Parents must be able to open the battery bay of a toy quadcopter with two fingers and about 5 N, yet the door has to keep an 11.5 g cell inside when the toy falls 1 m. Taking the middle of the bay's end face as zero, the mouth is 27.4 mm wide and reaches from 4.2 mm below to 4.1 mm above, with its lower corners cut off over the last 1.6 mm; the shell's belly overhangs the door 4.2 mm above; the bay is 29.3 mm wide outside, and each side carries a catch 0.5 mm high, from 2.3 mm below to 4.2 mm above, whose holding face lies 9 mm in front of the mouth and looks away from it. The cell ends 0.75 mm inside the mouth in a head 23.5 mm wide, from 3.2 mm below to 2.4 mm above, and its two 1.6 mm leads come out side by side, centred at x = -3 and 1.6 mm up; 200,000 doors are needed a year.

With catches in front of the mouth and fingers behind it, each side becomes a lever: an arm with a hook at one end and a pinch tail at the other, joined by a 1.6 mm plate.

Pinching bows the plate. 5 N at 5.7 mm from its middle turns each end by 28.5 N mm x 32 mm / (2 x 2,200 MPa x 3.1 mm⁴) = 0.067 rad. At the hooks, 10.5 mm away, that is 0.7 mm, or about 0.6 mm because the guides stiffen the plate's ends. This just frees them, since they overlap the catches by at most 0.6 mm, play included. Ramps let them snap on without a pinch.

Two guides enter the mouth with 0.1 mm of play a side and centre the door, so that neither hook can slip off. Two ribs stop the cell, and a notch 3.8 mm wide, open at the top, passes the leads.

It is moulded in ABS, standing on edge and parted through the arms, so the hooks need no slide.

The part in CadQuery (millimetres):

```python
"""Battery door. Two arms snap over the bay's catches, and two guides centre it in the mouth. Pinching the arms' tails with about 5 N bows the plate and opens both hooks.
Its origin is on the bay's end"""

import cadquery as cq

WALL = 0.9
BELLY_Z = 12.2
CATCH_PLAY = 0.2
BAY_W = 29.3
BAY_REAR = 20.5
BAY_Z = 3.2
BAY_KNEE = 2
CATCH_Y, CATCH_H = 11.5, 0.5  # ribs that the door hooks over
DOOR_T, DOOR_MID, LEAD_D, LEAD_X, LEAD_Z = 1.6, 8, 1.6, -3, 9.6
DOOR_GAP, DOOR_ARM_H, DOOR_TAIL, DOOR_RIB_X = 0.5, 5.2, 7.5, 10.5
DOOR_GUIDE, DOOR_GUIDE_W, DOOR_LEAD_IN, DOOR_PLAY = 1, 1.3, 0.25, 0.1
MOUTH_X, MOUTH_Z = BAY_W / 2 - WALL - 0.05, BELLY_Z - 0.05

x0, catch = BAY_W / 2 + CATCH_H + 0.15, CATCH_Y - BAY_REAR - CATCH_PLAY
x1, hook, guide = x0 + DOOR_T, x0 - CATCH_H - 0.1, MOUTH_X - DOOR_PLAY

door = cq.Workplane("XY")
for plate_z, guide_z in ((BELLY_Z - 0.1, MOUTH_Z - 0.3), (BAY_Z - 0.3, BAY_Z + BAY_KNEE + 0.1)):
    plate = (
        cq.Workplane("XY", origin=(0, DOOR_GAP + DOOR_T / 2, 0))
        .rect(2 * (x1 + 0.05), DOOR_T)
        .extrude(plate_z - DOOR_MID, taper=0.55)
    )
    side_guide = (
        cq.Workplane("XY")
        .polyline([
            (guide - DOOR_GUIDE_W, 1), (guide - DOOR_GUIDE_W, -DOOR_GUIDE), (guide - DOOR_LEAD_IN, -DOOR_GUIDE),
            (guide, DOOR_LEAD_IN - DOOR_GUIDE), (guide, 0), (x0 + 0.5, 0), (x0 + 0.5, 1),
        ])
        .close()
        .extrude(guide_z - DOOR_MID, taper=0.55)
    )
    door = door.union(plate).union(side_guide).union(side_guide.mirror("YZ"))

# ribs that keep the cell in
ribs = (
    cq.Workplane("XY")
    .pushPoints([(-DOOR_RIB_X, 0), (DOOR_RIB_X, 0)])
    .box(WALL, 1, DOOR_ARM_H, centered=(True, False, True))
)

arm = (
    cq.Workplane("XY")
    .polyline([
        (x0, catch), (hook, catch), (hook, catch - 0.5), (x0 + 0.1, catch - 1.8), (x1, catch - 1.8),
        (x1, DOOR_TAIL - 2), (x1 + 0.7, DOOR_TAIL - 0.8), (x1 + 0.7, DOOR_TAIL - 0.3),
        (x1 + 0.4, DOOR_TAIL), (x0 + 0.3, DOOR_TAIL), (x0, DOOR_TAIL - 0.3),
    ])
    .close()
    .extrude(DOOR_ARM_H / 2, both=True)
)

lead_notch = (
    cq.Workplane("XY", origin=(LEAD_X, 1, LEAD_Z - DOOR_MID - 0.9))
    .rect(2 * LEAD_D + 0.6, 4)
    .extrude(4, taper=-1)
)

result = door.union(ribs).union(arm).union(arm.mirror("YZ")).cut(lead_notch)
```
